A driverless body carrier has a deep main beam on each side and a light rail along its edge. This part ties the two together and holds up the deck between them.

1. The beam's outer face is at x = 0 and the rail's inner face at x = 328 mm. Both are vertical.
2. The deck lies at z = 0. The rail is 40 mm high, its top also at z = 0.
3. At half of the places, the top of a caster's mounting plate lies at z = −40 and is joined to two of these parts, whose middles are 290 mm apart, with the caster's swivel axis midway. The caster swivels about x = 165, its wheel up to 50 mm further out, and pushes up with as much as 8.8 kN.
4. Elsewhere a person may step on the rail: 1.5 kN at x = 328.
5. Indoor use, painted with the frame.
6. 480 a year.

The deck above and the caster plate below leave exactly 40 mm, so a 40 mm square tube touches both without packing. It is S235, sawn square to 328 mm, with no holes; it only has to be welded to its neighbours.

The wall follows from the caster. With its wheel swung straight outward, 8.8 kN at 215 mm makes 1890 N m, or 945 N m for each of two tubes. It is worst at about 45°, where the wheel stands 35 mm further out and 35 mm toward one tube. That tube then takes (145 + 35) / 290 = 62% of the load, or 5.5 kN at 200 mm, which makes 1100 N m. A 5 mm wall gives a section modulus of about 6500 mm³, hence some 169 MPa, with no help counted from anything else; S235 yields at 235 MPa. A person on the rail makes 1.5 kN × 328 mm = 490 N m, or 75 MPa, so the caster governs. Using the same tube at the lighter places keeps all 480 a year to one saw setting.

The model, in FreeCAD:

```python
"""Outrigger, centred on the origin: the beam's face (the brief's x = 0) is at x = -164 here, and the deck (its z = 0) at z = 20."""

import FreeCAD as App
import Part
from FreeCAD import Vector

WIDTH = 1700
SKIRT_T = 2
SIDE_X = WIDTH / 2
BEAM_W = 100
BEAM_X = 430
BEAM_OUT = BEAM_X + BEAM_W / 2
RAIL = 40
RAIL_WALL = 5
RAIL_X = SIDE_X - SKIRT_T - RAIL / 2
RAIL_IN = RAIL_X - RAIL / 2


def rounded_bar(w, h, radius, length):
    """A bar along X, centred on the origin, with its long edges rounded."""
    bar = Part.makeBox(length, w, h, Vector(-length / 2, -w / 2, -h / 2))
    long_edges = [e for e in bar.Edges if abs(e.CenterOfMass.x) < 1e-6]
    return bar.makeFillet(radius, long_edges)


def box_tube(w, h, wall, length):
    """A length of box section, along X and centred on the origin."""
    outer = rounded_bar(w, h, 1.5 * wall, length)
    # the bore runs past both ends
    inner = rounded_bar(w - 2 * wall, h - 2 * wall, 0.5 * wall, length + 2)
    return outer.cut(inner)


tube = box_tube(RAIL, RAIL, RAIL_WALL, RAIL_IN - BEAM_OUT)

result = tube
Part.show(result)
```
